Grips stair edges and rubble for a rubber track belt on a rescue robot; it lies across the belt's outside. 96 a year, and worn ones are replaced by hand.

Datum: the belt's centre line and its outer face.

- The belt is 100 mm wide and 3 mm thick. Its 3 mm high ribs are cut away over 26 mm of its length where the part sits.
- Two M4 × 20 button screws fix it, 43 mm to each side of the centre line, with nuts inside the belt.
- The part travels round wheels of 100 mm radius, so it mustn't stiffen the belt along its length.
- It should stand at least 10 mm above the ribs and give under a blow rather than break.
- Loads: 370 N pressing on it, and 340 N pushing along the belt.
- Concrete, wood edges and dry dust. No money for a mould.

Without a mould, the cheapest springy bar is a piece of hose. I use polyurethane (TPU) hose, 16 mm outside with a 2 mm wall, 100 mm long when finished, to match the belt. It resists abrasion, and its hollow middle gives under a blow.

The last 12 mm at each end is pressed flat between warm jaws. That makes a pad 4 mm thick and 24 mm wide, which fits the 26 mm gap in the ribs and lets the belt bend on either side. A 4.2 mm hole is punched through each pad, 43 mm from the middle.

Between the pads the hose flares back to its full round over 19 mm. The middle stands 16 mm above the belt, so 13 mm above the ribs. The 340 N push is shared by two screws: 170 N on 4 × 4 mm of pad is 11 MPa, which TPU can bear.

The model, in CadQuery:

```python
"""Cleat. A piece of hose that arches between its two pinched, flared ends."""

import math
import cadquery as cq

BELT_W = 100
HOSE_D = 16
HOSE_WALL = 2
CLEAT_SCREW_Y = 43
CLEAT_HOLE = 4.2
CLEAT_PINCH, CLEAT_PAD, CLEAT_FLARE = 12, 2 * HOSE_WALL, 1.2 * HOSE_D  # a pinched end's length and thickness, and the way from there to the round middle


def both(width, middle=0):
    return middle - width / 2, middle + width / 2


def hose_section(y, wide, high, inset):
    """Across a cleat: its outside, or with an inset of one wall its bore."""
    radius = high / 2 - inset - 0.1 if wide == high else 0.15
    return (
        cq.Sketch()
        .rect(wide - 2 * inset, max(high - 2 * inset, 0.4))
        .vertices()
        .fillet(radius)
        .moved(cq.Location((0, high / 2, y)))
    )


arch, wide = BELT_W - 2 * CLEAT_PINCH, math.pi * (HOSE_D - HOSE_WALL) / 2 + HOSE_WALL
ends, middle = [[(y, *size) for y in both(long)] for long, size in ((arch, (wide, CLEAT_PAD)), (arch - 2 * CLEAT_FLARE, (HOSE_D, HOSE_D)))]
tips = [(y, wide, CLEAT_PAD) for y in both(BELT_W)]

outside = (
    cq.Workplane("XZ")
    .placeSketch(*[hose_section(*station, 0) for station in sorted(tips + ends + middle)])
    .loft(ruled=True)
)
bore = (
    cq.Workplane("XZ")
    .placeSketch(*[hose_section(*station, HOSE_WALL) for station in sorted(ends + middle)])
    .loft(ruled=True)
)
screws = (
    cq.Workplane("XY")
    .pushPoints([(0, y) for y in both(2 * CLEAT_SCREW_Y)])
    .circle(CLEAT_HOLE / 2)
    .extrude(CLEAT_PAD)
)
cleat = outside.cut(bore).cut(screws)

result = cleat
```
